We need the short upright in the middle of a display figure's steel frame. Take the top of the base's cross member as zero. The underside of the hip bar, a 40 × 40 × 2 steel tube, lies 256 mm above it. The post hangs from that bar and stands on the cross member, but nothing may hold it there, since the figure lifts off its base. Two level 8 mm rods of the skin's cage end on its front and rear faces, 236 mm up. About 65 mm up it passes through a 46 mm square opening in the skin, and rainwater must drain round it. If the legs settle, it may carry 650 N of the figure's weight. It stands in damp air and can be seen between the feet. Twelve a year.

The load is small, so the opening and the joints decide the section. I use 40 × 40 × 2 square tube in S235, the same stock as the hip bar. Its flat top meets the bar face to face for welding, and its flat sides take the two rods without notching. In the 46 mm opening it leaves 3 mm all round for water.

It is sawn square to 256 mm, the full distance between bar and cross member, so it rests on the base without being joined to it. At 650 N the stress is 650 / 294 mm² = 2.2 MPa.

The lower end stays open. Air can leave there during welding, so this tube needs no vent hole. Paint after welding covers the part that shows.

The model, in CadQuery:

```python
"""Centre post, drawn lying along x about its middle: its foot, which stands on the cross member, is at x = -128, and its top at x = 128.
BASE_TOP and HIP_Z (the middle of the hip bar) are heights above the floor."""

import cadquery as cq

THICK = 10
RAIL_H = 50
CASTER_H = 124
BASE_UNDER = CASTER_H + THICK
BASE_TOP = BASE_UNDER + RAIL_H
TUBE, TUBE_WALL = 40, 2  # square tube, of which only the centre post shows
HIP_Z = 460
length = HIP_Z - TUBE / 2 - BASE_TOP
w = TUBE
h = TUBE
wall = TUBE_WALL

bore = (
    cq.Workplane("YZ")
    .rect(w - 2 * wall, h - 2 * wall)
    .extrude(length / 2, both=True)
    .edges("|X")
    .fillet(wall)
)

result = (
    cq.Workplane("YZ")
    .rect(w, h)
    .extrude(length / 2, both=True)
    .edges("|X")
    .fillet(2 * wall)
    .cut(bore)
)
```
